- Closes the outer end of a drone's motor mount and holds a lamp's lens there.
- Datum: the arm tube's axis on the mount's flat end face, z up.
- The mount is 44 mm wide and reaches up to z = 46. Below z = 10 its face narrows to a ring 36 mm across round the tube. A tunnel for electronics opens in its face, 40 mm wide, up to z = 42.
- Two M3 threads in the face at y = ±17.5, z = 14.5.
- Lens, centred on the datum: body 33 mm across, rim 37 mm across and 2 mm thick, lying against the face. An O-ring with a 2 mm cord lies on the rim and should be squeezed by a fifth.
- A motor bell of 45 mm radius turns above z = 55, its axis 42 mm inboard of the face.
- Six a drone, 300 a year.
- No load but the seal's pressure; sun, rain and vibration.

One small cover has to close the tunnel and press the lens home. It is milled from aluminium 6061-T6 and anodised black, which stands sun and rain. Recess, holes and outline are cut from the inner side, and the outer face is then milled flat. The cutter may leave its radius in the two corners where the outline's round part meets the square one: nothing lies there. The cap weighs 24.5 g, against 9.7 g in ASA, which makes 89 g more a drone.

The outline follows the mount's upper part, 44 mm wide and square up to z = 46, and ends 9 mm under the turning bell. Below, it is round with a 21 mm radius and stands 3 mm beyond the mount's ring. There the 0.5 mm gap round the lens's rim is open to the rear: it lets water drain, but doesn't seal against spray from below. The plate is 5.5 mm thick.

A recess 38 mm across takes the lens's rim. Its depth is 2 + 0.8 x 2 = 3.6 mm, which squeezes the O-ring by a fifth, or 0.4 mm, as long as the cap stays flat. That leaves a 1.9 mm lip to press on the ring. The lens passes through a 33.4 mm hole.

Two 3.4 mm holes take M3 screws into the mount. About 2 mm of metal remains between each hole and the recess.

The seal's pressure rules out a cap printed in ASA, which wouldn't stay flat. Both screws sit above the lens's centre, and nothing holds the lower half: a half ring of 18.5 mm radius, with a second moment of area of about 39 mm⁴. A rubber O-ring of 70 Shore, squeezed by a fifth, pushes back with about 1.3 N per mm of its length. At 2000 MPa that would bow the half ring out by about 1 mm, so the two would settle with only about 0.1 mm of squeeze left at the bottom, where 0.4 mm is needed. In aluminium, at 69,000 MPa, the same half ring bows by about 0.03 mm. If its sides up to the screws give as much again, 0.4 - 0.06 = 0.34 mm is left, or 17% of the cord: near enough to a fifth for a seal that doesn't move.

CAD program (FreeCAD, mm):

```python
"""Lamp cap. Shuts the tunnel's outer end and presses the lens's rim home through an O-ring.

Milled from aluminium 6061-T6 and anodised black: the O-ring would bow the lower half of a plastic one.

The origin is on the tube's axis under the motor's axis, 42 mm inboard of the mount's end face; +X points outboard and +Z up.
"""

import FreeCAD as App
import Part
from FreeCAD import Vector

CLEAR = {3: 3.4, 4: 4.5, 5: 5.5}
SQUEEZED = 0.8  # of its cord is left of an O-ring as fitted
MOUNT_L = 84
MOUNT_W = 44
MOUNT_TOP = 46
PORT_Y = 17.5
PORT_Z = 14.5
CAP_T = 5.5
LENS_D = 33
LENS_FLANGE = 37
LENS_RIM = 2
LENS_CORD = 2


def rod(at, along, d, length):
    return Part.makeCylinder(d / 2, length, Vector(*at), Vector(*along))


face = MOUNT_L / 2
plate = Part.makeBox(CAP_T, MOUNT_W, MOUNT_TOP, Vector(face, -MOUNT_W / 2, 0))
plate = plate.makeFillet(3, [e for e in plate.Edges if abs(e.Length - CAP_T) < 1e-6])
cap = plate.fuse(rod((face, 0, 0), (1, 0, 0), MOUNT_W - 2, CAP_T)).removeSplitter()
cap = cap.cut(rod((face, 0, 0), (1, 0, 0), LENS_FLANGE + 1, LENS_RIM + SQUEEZED * LENS_CORD))
cap = cap.cut(rod((face, 0, 0), (1, 0, 0), LENS_D + 0.4, CAP_T))
for y in (PORT_Y, -PORT_Y):
    cap = cap.cut(rod((face, y, PORT_Z), (1, 0, 0), CLEAR[3], CAP_T))

result = cap
Part.show(result)
```
